The machine's sheet metal enclosure comes in two hoods that meet at an upright plane. One hood ends in a full partition wall. The other is open there, just a 1.9 mm steel skin over front, roof and back. It needs a rib at that open end, to hold its shape and to give the partition something to be joined to.

Measured inside the skin, the open end is 2196 mm from front to back, and its roof is 2198 mm above the floor. The front runs into the roof at an inside radius of 98 mm; the back corner is nearly sharp. The rib should reach down to 752 mm above the floor.

The partition is flat, also 1.9 mm steel, and lies against the rib with oil-proof sealant between them. Cable fittings in it leave 100 mm free below the roof. Oil splashes on the partition's far side. The hoods must come apart again for service. 30 a year.

The rib is a flat band, 45 mm wide, that follows the skin down the front, across the roof and down the back. Standing on edge to the skin, it stiffens the thin sheet far more than a strip laid flat on it would. It is also the flange that the partition is screwed to.

I cut it in one piece from 1.9 mm DC01, so the sealing face has no joints or steps. Laser cutting follows the 98 mm front radius directly, and no folding is needed. At the back the outer corner is cut to a radius of 2 mm, as the skin's corner is nearly sharp, and the inner one to 45 mm. An outer corner of 90 mm, concentric with the inner one, would leave a hole about 36 mm across the diagonal between rib and skin, with no weld and no sealant, and oil that creeps round the partition's edge could get through. The skins are welded to its outer edge, and the hood is then powder-coated as a whole.

Six M6 screws with nuts join it to the partition: two at the front, two at the back and two in the roof. They sit about 24 mm from the skin, near the middle of the band, so there is sealant on both sides of each hole. The band stays well clear of the cable fittings.

The model, in OpenSCAD:

```openscad
// Seam rib.

$fn = 192;
eps = 0.01;

SHEET = 1.9;
CLEAR = 6.6;  // M6
HOOD_Y = [-930, 1270];
HOOD_TOP = 2200;
HOOD_ROLL = 100;
SEAM_X = -292;
SEAM_RIB = 45;
CEILING = HOOD_TOP - SHEET;
FRONT_INSIDE = HOOD_Y[0] + SHEET;
BACK_INSIDE = HOOD_Y[1] - SHEET;
SEAM_SCREWS = [  // y, z
    for (y = [HOOD_Y[0] + 26, HOOD_Y[1] - 26], z = [1100, 1800]) [y, z],
    for (y = [-300, 600]) [y, HOOD_TOP - 26]
];
SILL = 752;

FRONT_ROLL = HOOD_ROLL - SHEET;
BACK_ROLL = 2;  // fills the skin's nearly sharp corner


// The rib's outer outline above bottom, drawn in by inset; back is the back corner's radius.
module arch(inset, bottom, back) {
    hull() {
        translate([FRONT_INSIDE + inset, bottom])
            square([BACK_INSIDE - FRONT_INSIDE - 2 * inset, 1]);
        translate([FRONT_INSIDE + FRONT_ROLL, CEILING - FRONT_ROLL])
            circle(FRONT_ROLL - inset);
        translate([BACK_INSIDE - inset - back, CEILING - inset - back])
            circle(back);
    }
}


// Clearance holes through the rib.
module drill(places) {
    for (p = places)
        translate([SEAM_X - SHEET - eps, p[0], p[1]])
            rotate([0, 90, 0])
                cylinder(d = CLEAR, h = SHEET + 2 * eps);
}


difference() {
    translate([SEAM_X - SHEET, 0, 0])
        rotate([90, 0, 90])
            linear_extrude(SHEET)
                difference() {
                    arch(0, SILL, BACK_ROLL);
                    arch(SEAM_RIB, SILL - eps, SEAM_RIB);
                }
    drill(SEAM_SCREWS);
}
```
